- One of four uprights that keep a welding electrode's slide straight as an air cylinder drives it down 125 mm.
- Datum: the slide plate's top face, with the slide raised.
- Foot: a 20 mm seat, 4 mm deep, in that face. The plate can be reached from below.
- Guide: a fixed linear ball bush, bore 20 mm, from 54 to 134 mm above the datum. It must stay filled over the whole stroke.
- Side force: allow a tenth of the 3.9 kN electrode force, shared by four, so 98 N each. It acts at the electrode's tip, which is 309 mm below the plate's top face, and so 434 mm below the datum, when the slide is fully down on the table.
- Weld spatter and dust; the bush has wipers.
- 48 a year, cut to one length so that any four match.

Balls run directly on this rod, so its surface must be hard and ground. Bought guide shaft, induction-hardened, ground and hard-chromed, has both already, and sheds spatter (chrome on soft bar would dent under the balls); I only saw it, face it, chamfer it and tap it.

With the slide fully down, the rod must still reach the top of the bush: 4 + 54 + 80 + 125 = 263 mm. I make it 300, which leaves 37 mm standing above.

At full stroke 179 mm is free between plate and bush. The rods slide freely in their bushes, so only their own stiffness keeps the plate from tilting, and the tip is 179 + 309 = 488 mm below the bush. There 98 N on each 20 mm rod moves the tip aside by 98 × (488³ − 309³) / (3 × 210,000 × 7,854) = 1.7 mm.

The rod is strong enough, at 98 × 488 / 785 = 61 MPa, but it does not keep the electrode straight: the tip's face is only 6 mm across. A stronger steel is no stiffer, so I find no cure within the 20 mm seat and bush of the brief.

Rods, seats and bushes of 30 mm would bring the 1.7 mm down to 1.7 / 1.5⁴ = 0.34 mm, but only if all three change together, and the brief's 20 mm seat and bush with them. The usual long 30 mm bush is 45 mm across, where a 20 mm one has 32 mm. Where the rods stand now it would cut 4.5 mm into the cylinder, so each rod would have to stand 7 mm further out, and the plates of head and slide would have to grow to match. It is also 123 mm long, and with its top left at 134 mm would end 11 mm above the datum, clear of the raised plate. That choice is the lead engineer's, and I advise it. Until it is made, the rod stays at 20 mm to fit its seat and bush, and none should be cut.

One end has an M8 thread 20 mm deep, so a screw from below pulls the rod square into its seat. The 1 mm chamfers let it enter the wipers without cutting them.

CAD program (FreeCAD, mm):

```python
"""Guide rod. Its tapped foot lies on z = 0, which is 4 mm below the slide plate's top face."""

import math
import FreeCAD as App
import Part
from FreeCAD import Vector

UP = Vector(0, 0, 1)
ORIGIN = Vector(0, 0, 0)
PITCH = {8: 1.25}
TAP_DRILL = {8: 6.8}
GUIDE_D = 20  # fits seat and bush, but lets the electrode's tip stray 1.7: cut none before the lead engineer has chosen
GUIDE_L = 300
GUIDE_THREAD = 20


def drill(shape, d, depth, way, points):
    return shape.cut([Part.makeCylinder(d / 2, depth, p, way) for p in points])


def tap(shape, m, depth, way, points, blind=False):
    """Tapped holes; a blind one is drilled three pitches deeper."""
    shape = drill(shape, m, depth, way, points)
    if blind:
        shape = drill(shape, TAP_DRILL[m], depth + math.ceil(3 * PITCH[m]), way, points)
    return shape


rod = Part.makeCylinder(GUIDE_D / 2, GUIDE_L)
rod = rod.makeChamfer(1, [e for e in rod.Edges if isinstance(e.Curve, Part.Circle)])
rod = tap(rod, 8, GUIDE_THREAD, UP, [ORIGIN], blind=True)

result = rod
Part.show(result)
```
